Cover wanted for a clamp's sensor head, 1,500 a year. It sits on the housing's flat top; x runs forward from the housing's rear face, heights from the top face; left and right are as seen looking forward.

Under it lies a base plate 1.2 mm thick, 31 mm wide from x = -8 to 10, then 16 mm wide to x = 20.3. Behind the housing it thickens downward into a block, 18.9 mm wide, which runs back to x = -9 and holds the lower half of the plug's neck. On the base plate stands a lamp board, 20 x 14.4 mm, with its upper side at 3 mm and parts up to 2.5 mm high. Two 1.4 mm pegs come up through the board, at x = 2.5, 5.1 mm left of the middle, and at x = 17.6, 5.1 mm right of it.

Three light pipes of 1.6 mm must show on top at x = 15, at 0, 2.8 and 5.6 mm left of the middle. At the rear an M12 plug with an 8 mm neck leaves at 1.2 mm height. Two M4 x 12 cap screws enter the housing at x = 17, 13 mm either side, and hold the whole sensor. Weld spatter, dust and glove knocks are normal. Inside will be filled with resin.

The cover has to seal, show the lamps and take the screws' clamping. It is 33 mm wide, 31 mm long and 8 mm high with 1.5 mm walls, which leaves 1 mm over the tallest part on the board.

Beside the narrow front of the base plate the shell is solid and only 4 mm high. The screws press on these ledges, not on a hollow roof, and their 4 mm heads end level with the top, where a glove cannot catch them. The price is just 1.3 mm of plastic outside each 4.3 mm hole, so the screws must be tightened lightly.

A rebate round the lower edge takes the base plate with a 0.1 mm glue line, 0.2 mm at the front. At the rear the rim has a gap 19.1 mm wide for the block under the plug. Two posts under the roof fit over the pegs and hold the board down. The light pipes go in from inside.

PBT with 30 percent glass stands heat and knocks well. It is moulded open side down with one degree of draft on the outer walls and the cavity. The faces beside the screw heads, the rebate, the posts and the holes are short and drawn straight; the toolmaker gives them half a degree, under 0.04 mm.

CAD program (CadQuery, mm):

```python
"""Sensor shell. X = 0 lies 110 in front of the housing's rear face, Y points left from the middle, and Z = 0 is the top of the base plate, 1.2 above the housing's top."""

import cadquery as cq

LEAD = 0.3
REAR_X = -110
WINDOW_X = -89.5
SADDLE_W = 19  # slot in the cylinder's closure, behind the housing, that the base plate's block under the plug fills
HEAD_X, HEAD_W, HEAD_H, HEAD_LEDGE, HEAD_NOTCH = (-119, -88), 33, 8, 4, (-99, 9)
HEAD_SCREW_X, HEAD_SCREW_Z, LAMP_X, LAMP_YS, LAMP_D = -93, 13, -95, (0, 2.8, 5.6), 1.6
HEAD_WALL = 1.5
BASE_T = 1.2
SKIRT_T = 0.9
GLUE = 0.1
DRAFT = 1
PLUG_NECK = 8
CRADLE_W = SADDLE_W - 0.1
LAMP_BOARD_T = 0.8
POST_H = 1
POST_D = 3.2
PEG_D = 1.4
POSTS = [(-107.5, 5.1), (-92.4, -5.1)]


def plug_neck():
    return cq.Workplane("YZ", origin=(HEAD_X[0] - 1, 0, 0)).circle(PLUG_NECK / 2).extrude(HEAD_WALL + 2)


def head_plan(wall, front):
    """The head's outline less a wall, drawn in beside the two screws."""
    w, step, neck = HEAD_W / 2 - wall, HEAD_NOTCH[0] - wall, HEAD_NOTCH[1] - wall
    side = [(HEAD_X[0] + wall, -w), (step, -w), (step, -neck), (front, -neck)]
    return cq.Workplane("XY").polyline(side + [(x, -y) for x, y in reversed(side)]).close()


def shell_skin():
    top = HEAD_H - BASE_T
    plan = cq.Sketch().rect(HEAD_X[1] - HEAD_X[0], HEAD_W).vertices().fillet(1)
    notch_l, notch_w = HEAD_X[1] + 8 - HEAD_NOTCH[0], HEAD_W - HEAD_NOTCH[1]
    notch_x, notch_y = HEAD_NOTCH[0] + notch_l / 2, HEAD_NOTCH[1] + notch_w / 2
    notches = (
        cq.Workplane("XY", origin=(0, 0, top))
        .pushPoints([(notch_x, notch_y), (notch_x, -notch_y)])
        .rect(notch_l, notch_w)
        .extrude(HEAD_LEDGE - HEAD_H)
        .edges("|Z")
        .fillet(3.5)
    )
    return (
        cq.Workplane("XY", origin=(sum(HEAD_X) / 2, 0, -BASE_T))
        .placeSketch(plan)
        .extrude(HEAD_H, taper=DRAFT)
        .cut(notches)
        .faces(">Z")
        .edges()
        .chamfer(LEAD)
    )


roof = HEAD_H - BASE_T - HEAD_WALL
board_top = POST_H + LAMP_BOARD_T

cradle_slot = cq.Workplane("XY", origin=(HEAD_X[0], 0, -BASE_T)).box(
    REAR_X - HEAD_X[0], CRADLE_W + 2 * GLUE, BASE_T, centered=(False, True, False)
)
posts = cq.Workplane("XY", origin=(0, 0, board_top)).pushPoints(POSTS).circle(POST_D / 2).extrude(roof - board_top)
peg_holes = cq.Workplane("XY", origin=(0, 0, board_top)).pushPoints(POSTS).circle(PEG_D / 2 + 0.05).extrude(2)
lamp_holes = (
    cq.Workplane("XY", origin=(0, 0, roof))
    .pushPoints([(LAMP_X, y) for y in LAMP_YS])
    .circle(LAMP_D / 2 + GLUE)
    .extrude(HEAD_WALL)
)
screw_holes = (
    cq.Workplane("XY")
    .pushPoints([(HEAD_SCREW_X, k * HEAD_SCREW_Z) for k in (1, -1)])
    .circle(4.3 / 2)
    .extrude(HEAD_H, both=True)
)

result = (
    shell_skin()
    .cut(head_plan(HEAD_WALL, WINDOW_X).extrude(roof, taper=DRAFT))
    .cut(head_plan(SKIRT_T, WINDOW_X).extrude(-BASE_T))  # rebate for the base
    .cut(cradle_slot)
    .union(posts)
    .cut(peg_holes)
    .cut(lamp_holes)
    .cut(plug_neck())
    .cut(screw_holes)
)
```
